Ten a year, for a road robot that carries traffic cones on a deck of stacked plates. Your plate is the middle one. It passes the load from the cone plate above to the support plate below, and the whole deck is lifted off by hand.

Datum: deck centre; x right, y ahead.
- Above: a plate of 890 x 445 mm on six spacers, 20 mm across and 9 high, at (±318, ±194) and (0, ±93). M6 screws come down through them and must find thread in your plate.
- Below: a plate of 614 x 445 mm with an opening of 454 x 350 in its middle. Four M6 screws at (±250, ±180) pass from your top face into bars underneath.
- A rail stands at y = 242, a camera at y = -282.
- Cones weigh 600 N in two stacks at x = ±206. Count on jolts of 3 g.

Rain and road salt.

The plate has to spread six point loads and still be light to lift. It is 10 mm aluminium 5052-H32, so that the M6 screws get 10 mm of thread. The outline of 890 x 445 mm matches the plate above.

Four windows leave only frames and ribs where spacers and screws stand. A full plate would weigh 10.6 kg; the windows take out about 6.

The weakest rib is the 50 mm strip in the middle, which carries two spacers over the opening below. Each takes about 106 N, or 318 at 3 g, 87 mm from the strip's end: 28 N m. Less the thread, 44 x 10² / 6 = 733 mm³ remain, so the stress is 38 MPa.

The four screws into the bars are countersunk. Laser cutting makes windows and outline, the edges are broken, and a jig guides threads and countersinks. The alloy stays bare.

The model, in CadQuery:

```python
"""Lower deck. Here y counts from the robot's middle, so the deck's centre lies at x = 0, y = -172.5; the underside is z = 0."""

import cadquery as cq

CLEAR = {2.5: 2.9, 3: 3.4, 4: 4.5, 5: 5.5, 6: 6.6, 8: 9}
DECK = dict(x=445, y=(-395, 50), thick=10, runner=250)
DECK_Y = sum(DECK["y"]) / 2
DECK_SCREWS = [(s * 318, DECK_Y + y) for s in (-1, 1) for y in (-194, 194)] + [(0, DECK_Y - 93), (0, DECK_Y + 93)]
RUNNER_SCREWS = (DECK_Y - 180, DECK_Y + 180)
BOTH = (-1, 1)


def countersinks(body, places, m):
    """Holes for ISO 10642 screws whose heads end at the places."""
    top = body.workplane(origin=(0, 0, DECK["thick"]))
    return top.pushPoints(places).cskHole(CLEAR[m], 2 * 1.12 * m, 90)


def slab(width, length, radius, x=0):
    return (
        cq.Workplane("XY", origin=(x, DECK_Y, 0))
        .box(width, length, DECK["thick"], centered=(True, True, False))
        .edges("|Z")
        .fillet(radius)
    )


plate = slab(2 * DECK["x"], DECK["y"][1] - DECK["y"][0], 4)
for s in BOTH:
    for (x0, x1), half in (((25, 222), 180), ((280, 410), 165)):
        plate = plate.cut(slab(x1 - x0, 2 * half, 20, x=s * (x0 + x1) / 2))

runner_places = [(s * DECK["runner"], y) for s in BOTH for y in RUNNER_SCREWS]
plate = countersinks(plate.faces(">Z"), runner_places, 6)
plate = plate.faces(">Z").workplane(origin=(0, 0, DECK["thick"])).pushPoints(DECK_SCREWS).hole(6)

result = plate
```
